An uncrewed survey catamaran has a welded aluminium centre frame. This member joins the port end of its fore crossbeam to the upright post on the port hull.

1. Datum: the middle of the beam's top edge at its port end. The post's top outboard edge has its middle 105 mm outboard, 103 mm forward and 88 mm down from there.
2. Beam and post are 50 mm square. The top faces of beam and member meet at the datum.
3. The joint planes halve the angles, seen from ahead: 20 degrees from vertical at the beam, 25 degrees from horizontal at the post. A 2 mm closing plate lies on the member's side of each plane. It widens downwards to span both sections, and has an 8 mm vent hole in its middle.
4. Load: 470 N vertically at the post's axis, 80 mm outboard and 103 mm forward of the datum.
5. Salt spray.
6. 80 a year.

Seen from ahead, the member runs down at 40 degrees; within that slope it sweeps forward at 36.9 degrees. The load acts 130 mm from the upper joint, so that joint sees 61 N m.

I saw it from aluminium box, 6063-T6, which welds to the frame and needs no tooling. The section is 40 mm wide, 50 mm high and 2 mm thick. The width follows from the sweep: cut at 36.9 degrees, 40 mm becomes 40/cos 36.9 = 50 mm, which matches the neighbours' width. A 50 mm tube would stand 62.5 mm wide at the cut and overhang the joint all the way down. The 40 mm tube does so only towards its underside, which stands 15 mm forward of the beam and 19 mm aft of the post; the closing plates widen to bridge this.

The top face lies in the slope, so the load bends the tube both ways: 470 x (80 cos 36.9 + 103 sin 36.9 cos 40) = 52,300 N mm over its height, and 470 x 103 x sin 40 = 31,100 N mm over its width. At a corner that gives 52,300/4,990 + 31,100/4,390 = 18 MPa, low even for metal softened by welding.

Both ends are compound cuts: the sweep, with bevels of 24.5 degrees at the beam and 30.2 degrees at the post. They stop short of the joint planes by the closing plates' thickness, which leaves 140 mm along the axis.

The model, in CadQuery:

```python
"""Port strut. x runs along its axis from the beam down to the post, and z stands square to its top face; the origin lies 25 mm under the brief's datum, square to that face."""

from math import acos, atan, cos, degrees, radians, tan
import cadquery as cq


def cosd(a):
    return cos(radians(a))


def tand(a):
    return tan(radians(a))


BEAM = 50
TUBE_WALL = 2
SHOULDER_X, KNEE_X, SLOPE = 337, 442, 40
SWEPT_W, CAP_T = 40, 2
SWEEP = degrees(acos(SWEPT_W / BEAM))
STRUT_L = (KNEE_X - SHOULDER_X) / cosd(SLOPE)
SHOULDER_MITRE, KNEE_MITRE = SLOPE / 2, (90 - SLOPE) / 2


def saw(w, h, start, end, wall):
    """A box section along x, w wide and h high, between two cuts (x on the axis, mitre, bevel)."""
    spare = w + h
    body = (
        cq.Workplane("YZ", origin=(start[0] - spare, 0, 0))
        .rect(w, h)
        .rect(w - 2 * wall, h - 2 * wall)
        .extrude(end[0] - start[0] + 2 * spare)
    )
    for (x, mitre, bevel), way in ((start, -1), (end, 1)):
        plane = cq.Plane(origin=(x, 0, 0), normal=(1, -tand(mitre), -tand(bevel)))
        waste = cq.Workplane(plane).rect(4 * spare, 4 * spare).extrude(way * 2 * spare)
        body = body.cut(waste)
    return body


def strut_cuts(sweep=0):
    """The two mitres of a strut; a swept one stops short of them by its diaphragms."""
    cuts = []
    for x, mitre, way in ((0, SHOULDER_MITRE, 1), (STRUT_L, KNEE_MITRE, -1)):
        x += way * (BEAM / 2 * tand(mitre) + (CAP_T / cosd(mitre) if sweep else 0))
        cuts.append((x / cosd(sweep), sweep, -way * degrees(atan(tand(mitre) / cosd(sweep)))))
    return cuts


side = -1

strut = saw(SWEPT_W, BEAM, *strut_cuts(side * SWEEP), TUBE_WALL)

result = strut
```
